One contact pin serves two places in a servo motor, three in each. It carries a phase current of 3 A, with 12 A peaks.

Place 1, on a circuit board 1.6 mm thick:
- Soldered in a 1.3 mm hole, and must stop at its own height.
- The motor's windings lie as little as 0.3 mm under the board, so the pin may not stick out there.
- A plug's receptacle, made for 1.2 mm pins, has its mouth 2 mm above the board and is 3.7 mm deep.

Place 2, in a plastic socket:
- Goes in from behind, through a 1.3 mm hole 1.5 mm long, at the bottom of a 2.2 mm well 3.5 mm deep.
- A lead is soldered to its back end, inside the well, which is then filled with epoxy.
- The tip must stay below the socket's edge, 6.5 mm from the well's floor.

Contacts must stay low in resistance for years. 180,000 a year.

The receptacle fixes the diameter at 1.2 mm. That is 1.13 mm² of brass, so 3 A is 2.7 A/mm² and a 12 A peak 10.6 A/mm², which is acceptable for so short a pin.

A collar 1.9 mm across and 0.6 mm high gives the stop that both places need: it rests on the board in one and on the well's floor in the other. It also passes into the 2.2 mm well.

From the collar's back the tip reaches 5.5 mm. On the board it enters the receptacle by 3.5 mm, with 0.2 mm left before the bottom. In the socket it ends 4.9 mm from the well's floor, 1.6 mm below the edge. The tail is 1.6 mm, flush with the board's far side and long enough for a soldered lead.

Heading from C260 wire forms the collar without chips, and gilding over about 2 µm of nickel keeps the contact clean. Without the nickel, zinc and copper from the brass would creep through the gold and tarnish it. The tip is tapered to find its receptacle.

The model, in CadQuery:

```python
"""Power pin."""

import cadquery as cq

PIN_D = 1.2
PIN_COLLAR = (1.9, 0.6)
POWER_PIN = (5.5, 1.6)


def pin_profile(tip, tail):
    """The collar's back is z = 0."""
    r, (collar, high) = PIN_D / 2, PIN_COLLAR
    return [(0, -tail), (r - 0.2, -tail), (r, 0.3 - tail), (r, 0), (collar / 2, 0), (collar / 2, high), (r, high), (r, tip - 0.6), (r - 0.3, tip), (0, tip)]


def headed_pin(tip, tail):
    return (
        cq.Workplane("XZ")
        .polyline(pin_profile(tip, tail))
        .close()
        .revolve(360, (0, 0, 0), (0, 1, 0))
    )


result = headed_pin(*POWER_PIN)
```
